- Job: seal a screw-capped glass bottle of dry reagent against moisture, through about 50 openings.
- Above it is the cap's flat ceiling, with a round seat 42 mm across. The way in is past a thread whose crests are also 42 mm across. The part must stay in the cap when the cap is off.
- Below it is the glass rim, a flat ring from 37 to 40.8 mm across, which turns against it.
- Thread pitch is 4.23 mm. The rim should touch about 50 degrees before the cap is tight.
- Nothing else stops the cap at its closing torque of 2.4 N m. At least 1 mm must remain between glass and cap for tolerances and set.
- It may take up to 2.5 mm of depth below the ceiling.
- It touches the powder, at 5 to 40 °C.
- One million a year, at a few cents at most.

Fifty degrees on a 4.23 mm pitch is about 0.6 mm of travel, and the liner has to absorb it and push back. Dense polyethylene foam does both, and it suits dry powder.

At 2 mm thick, the squeeze is 0.6 / 2 = 30%, and 1.4 mm stays between glass and cap, above the 1 mm asked for. A 1.5 mm sheet would leave only 0.9 mm.

The disc is 42.3 mm across, so the 42 mm seat grips it by 0.15 mm a side without glue. The foam gives enough to be pushed past the thread crests, which then help to keep it in. It covers the whole ceiling, so the rim finds foam wherever the cap sits on its thread.

Both faces are plain, so it can go in either way up and is punched straight from sheet with a simple die. How well it recovers after 50 openings has to be tested.

CAD program (build123d, mm):

```python
"""Liner."""

from build123d import *

LINER_T = 2
LINER_GRIP = 0.15  # a side
SEAT_R = 21  # the seat in the cap, the same radius as the crests of the cap's thread
LINER_D = 2 * (SEAT_R + LINER_GRIP)

with BuildPart() as liner:
    with BuildSketch():
        Circle(LINER_D / 2)
    extrude(amount=LINER_T)

result = liner.part
```
